In a steering exercise, a wet thread 0.6 mm thick is guided through a row of small upright openings. This part forms one opening.

- The thread needs at least 1.5 mm of room on every side when centred. The opening may be no wider than 4.5 mm.
- It stands on the end of an acrylic post, 3.5 mm in diameter. Across the post's end runs a slot 2.15 mm wide and 1 mm deep.
- In the middle of the slot's floor is a round socket, 2.5 mm across and 1.5 mm deep.
- The opening's centre lies 3.2 mm above the slot's floor, on the post's axis. The opening faces across the slot.
- It is cemented in place and must sit centred without a jig.
- The thread pushes with less than 0.1 N.
- Viewers must see the thread through it. A strong magnet comes near it.
- 280 a year.

At 280 a year, a flat part with one outline and one hole belongs on the laser. Clear acrylic lets the thread be seen, cements to the post and isn't pulled by the magnet.

A 4 mm bore leaves the centred thread (4 − 0.6)/2 = 1.7 mm on every side. The outside is 7 mm, so the wall is 1.5 mm. The 2 mm sheet goes into the 2.15 mm slot, and still does if it is 5% over its nominal thickness. Sheet this thin is often sold to ±10%, and at 2.2 mm it wouldn't go in, so measure it first and cut only from sheet of 2.1 mm or less.

A full circle would rock in the slot. I cut it off flat 3.2 mm below the centre, which sets the height and still leaves 1.2 mm under the bore. Below the flat, a tab 1.2 mm wide and 1.2 mm long drops into the socket. Its diagonal is √(1.2² + 2²) = 2.33 mm in a 2.5 mm hole, so it centres the ring to within about 0.15 mm. The tab's lower corners are chamfered by 0.3 mm to find the hole.

CAD program (FreeCAD, mm):

```python
"""Ring, drawn lying flat as it is cut. The origin is the bore's centre, on one face; +Y is up when it stands on the post, and the slot's floor is at Y = -3.2."""

import math

import FreeCAD as App
import Part
from FreeCAD import Vector

RING_D = 7.0
RING_BORE = 4.0
RING_T = 2.0
RING_FLAT = 3.2  # it stands on this flat
TAB_W, TAB_L = 1.2, 1.2  # and a tab under the flat centres it on the post
LEAD_IN = 0.3
bore = RING_BORE

flat_x = math.sqrt((RING_D / 2) ** 2 - RING_FLAT ** 2)
tab_x = TAB_W / 2
tab_y = -RING_FLAT - TAB_L

arc = Part.Arc(
    Vector(flat_x, -RING_FLAT, 0),
    Vector(0, RING_D / 2, 0),
    Vector(-flat_x, -RING_FLAT, 0),
).toShape()
tab = Part.makePolygon([
    Vector(-flat_x, -RING_FLAT, 0),
    Vector(-tab_x, -RING_FLAT, 0),
    Vector(-tab_x, tab_y + LEAD_IN, 0),
    Vector(-tab_x + LEAD_IN, tab_y, 0),
    Vector(tab_x - LEAD_IN, tab_y, 0),
    Vector(tab_x, tab_y + LEAD_IN, 0),
    Vector(tab_x, -RING_FLAT, 0),
    Vector(flat_x, -RING_FLAT, 0),
])
outline = Part.Wire([arc] + tab.Edges)

part = Part.Face(outline).extrude(Vector(0, 0, RING_T))
part = part.cut(Part.makeCylinder(bore / 2, RING_T))

result = part
Part.show(result)
```
